It ties together the free ends of three rails that hold ultrasonic probes over a pipe weld, so that they keep their spacing when the scanner hangs sideways. Positions count from midway between the two lower rails.

- Rails: 20 x 20 mm aluminium profile, axes at (±110, 0) and (0, 60) mm, ends in one plane, each with an M5 thread in its core.
- The plate also stops the probe holders from sliding off, yet must come off quickly to change them.
- It sits at the far end of an overhanging arm, so each gram counts.
- People reach past it: no protruding screw heads or sharp corners.
- Up to 40 mm of room beyond the rails.
- Outdoors; 20 a year.

A flat triangle joins three points with the least material, and a laser cuts it from sheet, all but the countersinks and the broken edges, which are cut afterwards. I take 6061, 6 mm thick, so that an M5 countersink, about 3 mm deep, fits inside it and the heads lie flush.

The outline follows the rails' ends, 240 x 80 mm with 5 mm corner radii, which leave up to 1.5 mm of the lower rails' outside corners showing. A laser leaves sharp edges, and people reach past, so the plate's are broken by 0.3 mm on both faces. The rails' cut ends are sharp too: I ask their designer to break the outside edges there by 0.3 mm, before the plate is fitted. The outermost holder on each lower rail stops against the plate.

Two triangular windows take out about 56 g of 204 g. What remains is a 16 mm bar along the bottom, sloping sides at least 15 mm wide and a 20 mm upright under the top rail. The plate is still a closed, triangulated frame, which keeps the rails from shearing sideways. Three screws release it, and the holders slide off. Two 4.5 mm holes lie in the lower bar.

The part in OpenSCAD (millimetres):

```openscad
// End plate.

$fn = 96;

RAIL = 20;
RAIL_X = 110;
RAIL_RISE = 60;
PLATE_T = 6;
PLATE_R = 5;
RAIL_SPOTS = [[-RAIL_X, 0], [RAIL_X, 0], [0, RAIL_RISE]];
WINDOW = [[10, 6], [84, 6], [10, 53]];
WINDOW_R = 2.5;
SPARE_HOLE = [66, -2];
EDGE_BREAK = 0.3;  // people reach past the plate
M4_CLEARANCE = 4.5;
M5_CLEARANCE = 5.5;
eps = 0.01;

module plain_hole(d, depth) {
    translate([0, 0, -depth - eps])
        cylinder(d = d, h = depth + 2 * eps);
}

// For an ISO 10642 head.
module sunk_hole(m, clearance, depth) {
    head = 1.12 * m;
    plain_hole(clearance, depth);
    translate([0, 0, -head])
        cylinder(r1 = 0, r2 = head + eps, h = head + eps);
}

module rounded(r) {
    offset(r = r) offset(delta = -r) children();
}

module plate_outline() {
    half = RAIL / 2;
    rounded(PLATE_R)
        polygon([
            [RAIL_X + half, -half],
            [RAIL_X + half, half],
            [half, RAIL_RISE + half],
            [-half, RAIL_RISE + half],
            [-RAIL_X - half, half],
            [-RAIL_X - half, -half]
        ]);
}

// Convex plate with both rims chamfered.
module blank() {
    hull() {
        translate([0, 0, -PLATE_T + EDGE_BREAK])
            linear_extrude(PLATE_T - 2 * EDGE_BREAK)
                plate_outline();
        translate([0, 0, -PLATE_T])
            linear_extrude(PLATE_T)
                offset(delta = -EDGE_BREAK) plate_outline();
    }
}

// Flare that chamfers the rim of a convex opening at z = 0.
module rim() {
    hull() {
        translate([0, 0, -EDGE_BREAK - eps])
            linear_extrude(eps)
                children();
        translate([0, 0, eps])
            linear_extrude(eps)
                offset(delta = EDGE_BREAK + eps) children();
    }
}

// Through opening with both rims chamfered.
module opening() {
    translate([0, 0, -PLATE_T - eps])
        linear_extrude(PLATE_T + 2 * eps)
            children();
    rim() children();
    translate([0, 0, -PLATE_T])
        mirror([0, 0, 1])
            rim() children();
}

difference() {
    blank();
    for (side = [0, 1])
        mirror([side, 0, 0]) {
            opening() rounded(WINDOW_R) polygon(WINDOW);
            opening() translate(SPARE_HOLE) circle(d = M4_CLEARANCE);
        }
    // the countersinks' rims are blunt
    for (spot = RAIL_SPOTS)
        translate(spot)
            sunk_hole(5, M5_CLEARANCE, PLATE_T);
}
```
